- Silver cover round a robot's neck. It turns with the neck while the head nods 15 degrees either way above it, and no finger may get between cover and head.
- Datum: where the turning axis (z, up) crosses the nod axis (x); y back (mm).
- Neck tube: 30 mm across, up to z -35. On it sits a yoke plate with its underside at z -35 and screw holes for 2.9 mm tapping screws at (0, ±26), driven from above.
- Yoke: plate to y ±33, its ends rounded to 15 mm radius; uprights to x ±30, y ±18, bent up from the plate with an outer radius of 6 mm.
- Head brackets: x 33 to 35 on both sides, hanging to z -12 between y -12 and 12. Screws within 10 mm of the nod axis are driven along x from outside.
- Below: fixed shoulder trim, top at z -57.
- Head opening: can be shaped to suit, up to 52 mm from the datum. The head's underside round it lies at z -24 in front, -21 at the sides and -16.5 behind.
- 300 a year.

A gap stays the same during a nod only if both sides are round about the nod axis. The cover's upper part is therefore a ball of 50 mm radius about the datum. With a head opening of 51.5 mm the gap is 1.5 mm at every angle.

Below the ball it is a 72 mm cup with 1 degree of draft, which ends 3 mm above the shoulder trim. The wall is 2 mm ABS, moulded and painted silver.

The rim lies about 2 mm under the nod axis at front and back. When the head nods fully forward, the rear edge of its opening rises to z -3.3, which is still below the rim. At the sides it dips to 15 mm below, so that a screwdriver reaches the bracket screws along x and the brackets have room to hang.

Two bosses stand on the floor under the yoke plate, each with a 2.4 mm hole for the tapping screws. They set the cover's height as well. The floor's hole clears the neck tube by half a millimetre all round.

The part in FreeCAD (millimetres):

```python
"""Neck cover. Its underside is z = 0, 54 mm below the brief's datum; z values above 1000 are heights above the floor."""

import math
import FreeCAD as App
import Part
from FreeCAD import Vector

NECK_D, NECK_BOTTOM = 72, 1246
BALL_R = 50
BALL_RIM = [(10, 1285), (BALL_R + 2, 1299)]  # y from the axis, z: the rim dips at the sides for the screwdriver
FRAME_TOP = 1188
HOUSING_FLANGE = 5
NECK_FACE = FRAME_TOP + HOUSING_FLANGE
SLEEVE_D = 30
SLEEVE_TOP = 72
YOKE_Z = NECK_FACE + SLEEVE_TOP
COVER_SCREWS = [(0, -26), (0, 26)]
TILT_Z = 1300

UP, DOWN = Vector(0, 0, 1), Vector(0, 0, -1)


def cone(d, height, draft, at, way=UP):
    """A boss or core pin that narrows along way."""
    return Part.makeCone(d / 2, d / 2 - height * math.tan(math.radians(draft)), height, at, way)


def ball(radius, at):
    sphere = Part.makeSphere(radius)
    sphere.Placement = App.Placement(at, App.Rotation(UP, -90))
    return sphere


COVER_WALL, COVER_R, BALL_AT = 2, 1, Vector(0, 0, TILT_Z - NECK_BOTTOM)  # inside corners have this radius, and the outside one wall more


def under_ball_rim(half=70, bottom=-20):
    """All that lies under the neck cover's rim."""
    rim = [(y, z - NECK_BOTTOM) for y, z in [*BALL_RIM, (half, BALL_RIM[-1][1])]]
    outline = [(-half, bottom), (half, bottom), *rim[::-1], *[(-y, z) for y, z in rim]]
    points = [Vector(-half, y, z) for y, z in outline]
    return Part.Face(Part.makePolygon(points + points[:1])).extrude(Vector(2 * half, 0, 0))


def neck_cover_blank(wall=0):
    height = YOKE_Z + 5 - NECK_BOTTOM
    neck = cone(NECK_D - 2 * wall, height - wall, 1, Vector(0, 0, height), DOWN)
    bottom_edges = [e for e in neck.Edges if all(abs(v.Z - wall) < 1e-4 for v in e.Vertexes)]
    neck = neck.makeFillet(COVER_R + COVER_WALL - wall, bottom_edges)
    blank = neck.fuse(ball(BALL_R - wall, BALL_AT))
    # the circle where the neck meets the ball
    joint_edges = [e for e in blank.Edges if all(wall + 10 < v.Z < height for v in e.Vertexes)]
    blank = blank.makeFillet(COVER_R + wall, joint_edges)
    return blank.common(under_ball_rim())


def neck_cover_room():
    height = YOKE_Z - NECK_BOTTOM - COVER_WALL
    bosses = [
        cone(6, height, 0.7, Vector(x, y, COVER_WALL)).cut(cone(2.4, 16, 0.5, Vector(x, y, COVER_WALL + height), DOWN))
        for x, y in COVER_SCREWS
    ]
    return neck_cover_blank(COVER_WALL).cut(bosses).fuse(cone(SLEEVE_D + 1, COVER_WALL, 2, Vector(0, 0, COVER_WALL), DOWN))


result = neck_cover_blank().cut(neck_cover_room())
Part.show(result)
```
